- Job: right wall of a tow tractor's battery box, continuing upward as one side of the backrest mast.
- Datum: floor under the rear axle; x forward, y left, z up (mm).
- Stands on the chassis side: top edge z = 356, outer face y = -230. The mudguard outside it tops out at z = 360.
- Battery: x = -172 to 92, side at y = -147.
- A 2 mm battery cover rests on this wall; its outer line runs (x, z) = (-136, 694), (55, 662), (106, 594), (106, 378).
- Mast: rear face x = -208, front face x = -138; a hood with its side at y = -155 starts at z = 1,150.
- A rear plate and a front pad plate fit between the mast's sides, 302 apart.
- Load: 250 N rearward at z = 1,358, this side's half of a leaning driver.
- Humid air; hands touch the edges.
- Yearly need: 60.

One piece of 4 mm S235 does both jobs, so the mast has no joint where it leaves the battery box. There the mast itself bends most: 250 N × 0.666 m = 167 N m on a section 70 mm deep and 4 mm thick gives 51 MPa, even without help from the plates between the sides.

The blank is laser cut and folded once. The fold makes a 75 mm flange that covers the tub from the box out to the chassis side and lies on its top edge. The wall's inner face is at y = -151 and keeps 4 mm to the battery.

The sloping top edge follows the cover's line 2 mm lower, so the cover's underside rests on it. Its two corners are rounded by 4 mm to stay clear of the cover's bends. Outer edges are broken by 0.3 mm before the piece is welded in and powder coated.

The model, in build123d:

```python
"""Mast side right."""

from math import hypot, radians, tan
from build123d import *

UP = (0, 0, 1)
RIGHT = (0, -1, 0)
BEND = {0.8: 4, 2: 2, 3: 4, 4: 4, 6: 8, 8: 10}  # inside radius for each thickness
skin_t = 2
wall_t = 4
edge_break = 0.3
tail_x = -208
box_x = 106
tub_y = 230
deck_z = 360
tub_x = box_x - wall_t
box_y = 155
mast_x = -138
hood_z = 1150
cover_line = [(mast_x + 2, 694), (55, 662), (box_x, 594), (box_x, 378)]


def between(a, b, x):
    """The second coordinate of the line from a to b, where the first is x."""
    return a[1] + (b[1] - a[1]) * (x - a[0]) / (b[0] - a[0])


def inset(line, gap):
    """The line moved by gap to its right-hand side."""
    ways = [(Vector(b) - Vector(a)).normalized().cross(Vector(UP)) for a, b in zip(line, line[1:])]
    return [tuple(Vector(p) + (a + b) * (gap / (1 + a.dot(b))))[:2] for p, a, b in zip(line, ways[:1] + ways, ways + ways[-1:])]


def folded(t, inward, facets, radii=None):
    """Sheet t thick behind flat facets, on the inward side of the first. A facet that shares an edge with an earlier one is bent from it."""
    sharp = [[Vector(p) for p in facet] for facet in facets]
    trimmed, bends = [list(facet) for facet in sharp], []
    normals = [sum((a.cross(b) for a, b in zip(facet, facet[1:] + facet[:1])), Vector()).normalized() for facet in sharp]
    metal = [normals[0] * (1 if normals[0].dot(Vector(inward)) > 0 else -1)]
    for child in range(1, len(sharp)):
        parent, ends = next((k, ends) for k in range(child) if len(ends := [p for p in sharp[k] if p in sharp[child]]) == 2)
        along, corners, into = (ends[1] - ends[0]).normalized(), {}, {}
        for k in (parent, child):
            first, second = (sharp[k].index(p) for p in ends)
            step = 1 if (first + 1) % len(sharp[k]) == second else -1
            into[k] = normals[k].cross(along * step)
            corners[k] = [(first, sharp[k][(first - step) % len(sharp[k])]), (second, sharp[k][(second + step) % len(sharp[k])])]
        angle, hinge = (-into[parent]).get_angle(into[child]), (-into[parent]).cross(into[child]).normalized()
        radius = radii[child - 1] if radii else BEND[t]
        reach = radius + t if into[child].dot(metal[parent]) > 0 else -radius
        setback = abs(reach) * tan(radians(angle / 2))
        span = [pick((p - ends[0] + (q - p) * (setback / (q - p).dot(into[k]))).dot(along) for k in into for _, q in [corners[k][n]]) for n, (p, pick) in enumerate(zip(ends, (max, min)))]
        for k in into:
            for (index, _), run in zip(corners[k], span):
                trimmed[k][index] = ends[0] + along * run + into[k] * setback
        a, b = (trimmed[parent][index] for index, _ in corners[parent])
        edge = Face(Wire.make_polygon([a, b, b + metal[parent] * t, a + metal[parent] * t]))
        bends.append(Solid.revolve(edge, angle, Axis(a + metal[parent] * reach, hinge)))
        metal.append(metal[parent].rotate(Axis((0, 0, 0), hinge), angle))
    flats = [Solid.extrude(Face(Wire.make_polygon(facet)), way * t) for facet, way in zip(trimmed, metal)]
    return flats[0].fuse(*flats[1:], *bends, tol=1e-4).clean()


def other_hand(part):
    with BuildPart() as twin:
        add(part.mirror(Plane.XZ))
    return twin.part


def mast_side():
    edge = inset(cover_line, skin_t)
    wall = [(tail_x, deck_z), (edge[3][0], deck_z), edge[2], edge[1], (mast_x, between(edge[0], edge[1], mast_x)), (mast_x, hood_z), (tail_x, hood_z)]
    with BuildPart() as side:
        add(folded(wall_t, RIGHT, [[(x, box_y, z) for x, z in wall], [(x, y, deck_z) for x, y in ((tail_x, box_y), (edge[3][0], box_y), (tub_x, box_y + 12), (tub_x, tub_y), (tail_x, tub_y))]]))
        fillet([e for e in side.edges().filter_by(Axis.Y) if any(hypot(e.center().X - x, e.center().Z - z) < 0.1 for x, z in edge[1:3])], 4)
    return side.part


def make_mast_side_right_blank():
    return other_hand(mast_side())


blank = make_mast_side_right_blank()
t = wall_t
size = edge_break
square = lambda edge: False

with BuildPart() as piece:
    add(blank)
    beside = {}
    for face in piece.faces():
        for edge in face.edges():
            beside.setdefault(edge, []).append(face)
    smooth = {edge for edge, faces in beside.items() if faces[0].normal_at(edge @ 0.5).dot(faces[-1].normal_at(edge @ 0.5)) > 0.999}
    flats = [face for face in piece.faces() if face.area > t * face.outer_wire().length / 2]
    skin = {*flats, *(bend for flat in flats for edge in flat.edges() if edge in smooth for bend in beside[edge])}
    rim = [edge for edge, faces in beside.items() if skin.intersection(faces) and edge not in smooth and not edge.is_closed]
    chamfer([edge for edge in rim if not square(edge)], size)

result = piece.part
```
